- Stiffens the joint between a robot pedestal's round column and the flat plates at its ends. Four stand round each end, 90° apart.
- The column is a steel tube of 130 mm outside diameter, square to both plates. A weld runs round it at each plate.
- Datum: the corner between column and plate.
- The smaller plate ends 75 mm out from the column.
- Cable openings and a shelf leave about 200 mm free along the column.
- Load: the arm can put a bending moment of 1,150 N·m into the column, from any side and in both senses, thousands of times a day.
- Indoors, painted together with the pedestal.
- 320 a year.

Repeated bending works on the weld round the column, so the gusset carries part of the moment past it. It is 8 mm S235, 135 mm along the column and 67 mm along the plate. That leaves 8 mm of the smaller plate's 75 mm for the weld to turn round the toe. A 72 mm foot would leave only 3 mm, and a 5 mm fillet needs more.

If one opposite pair took the full 1,150 N·m, each foot would carry about 5,500 N at 104.5 mm from the column's axis. Over a foot edge of 55 x 8 mm that is 12.5 MPa.

The inner corner is cut off by 12 mm, so that the plate sits down without riding on the round weld. The toes end blunt, 10 mm wide, which gives the weld something to turn round. The middle is left solid. A triangular window of 38 x 76 mm with rounded corners would leave a strip about 11 mm wide along the sloping edge. If that strip carried the foot's whole force, about 6,000 N along the slope, it would see about 70 MPa, not 12.5.

One laser-cut outline serves both ends, because the part can be turned over.

The model, in FreeCAD:

```python
"""Gusset."""

import FreeCAD as App
import Part
from FreeCAD import Vector

GUSSET_T = 8


def gusset_flat():
    """x runs along the plate, y along the column; the foot leaves 8 mm of the smaller plate for the weld round its toe."""
    points = [(12, 0), (67, 0), (67, 10), (10, 135), (0, 135), (0, 12)]
    corners = [Vector(x, y, 0) for x, y in points]
    return Part.Face(Part.makePolygon(corners + corners[:1]))


flat = gusset_flat()
thickness = GUSSET_T

result = flat.extrude(Vector(0, 0, thickness))
Part.show(result)
```
